- A pan-tilt camera hangs from this part, at the top of a robot's mast.
- Datum: the camera's pan axis and its flat upper face; x points rearward.
- The camera's drum is 168 mm in diameter. It has four M6 threads, 14 mm deep, on a 152 mm circle, the first at 60° from x. Its M6 x 16 screws go in from above.
- Two steel legs, 8 mm thick, rise beside the drum with inner faces at y ±98 mm. Their upper ends are level with the drum's top and run from x −2 to 46.
- Rated load: 12 kg, hanging.
- Outdoors, in rain.
- Nothing stands above it.
- 60 a year.

The camera hangs between two legs that stand a little behind its axis, so the part is a bridge with an offset. A flat plate does it: a 200 mm disc over the drum, merged with a strip 48 mm wide and 212 mm long that covers both legs' ends for welding. The disc alone would reach only 2 mm over each leg.

The plate is 6 mm S235, cut by laser in one outline. Bare, it would rust in the rain, so it is painted once the legs are welded on. With 12 kg in the middle of a 204 mm span the moment is 118 x 204 / 4 = 6 N m. Even on the strip's 48 mm alone that would be only 21 MPa. Thickness is therefore set by welding and stiffness rather than strength.

Four 6.6 mm holes match the drum's circle. An M6 x 16 screw passes the plate and engages 10 mm, short of the threads' end.

The model, in FreeCAD:

```python
"""Bracket top."""

import math
import FreeCAD as App
import Part
from FreeCAD import Vector


def circle(d, n, start=0):
    return [(d / 2 * math.cos(a), d / 2 * math.sin(a)) for a in (math.radians(start + 360 * k / n) for k in range(n))]


CLEAR = {3: 3.4, 4: 4.5, 5: 5.5, 6: 6.6, 8: 9, 10: 11, 12: 13.5}  # ISO 273 clearance holes
BRACKET_D = 200
BRACKET_T = 6
LEG_X, LEG_Y, LEG_T, LEG_GUSSET = (14, 46), 98, 8, (16, 26)  # from the camera's axis
DRUM_MOUNTS = circle(152, 4, 60)


def oblong(w, h, t, r, at=(0, 0)):
    box = Part.makeBox(w, h, t, Vector(at[0] - w / 2, at[1] - h / 2, 0))
    corners = [e for e in box.Edges if e.BoundBox.XLength < 0.01 and e.BoundBox.YLength < 0.01]
    return box.makeFillet(r, corners)


def holes(points, d, top=500, depth=1000):
    return [Part.makeCylinder(d / 2, depth, Vector(x, y, top - depth)) for x, y in points]


top = Part.makeCylinder(BRACKET_D / 2, BRACKET_T)
top = top.fuse(oblong(LEG_X[1] - LEG_X[0] + LEG_GUSSET[0], 2 * (LEG_Y + LEG_T), BRACKET_T, 2,
                      ((sum(LEG_X) - LEG_GUSSET[0]) / 2, 0))).removeSplitter()
top = top.cut(holes(DRUM_MOUNTS, CLEAR[6]))

result = top
Part.show(result)
```
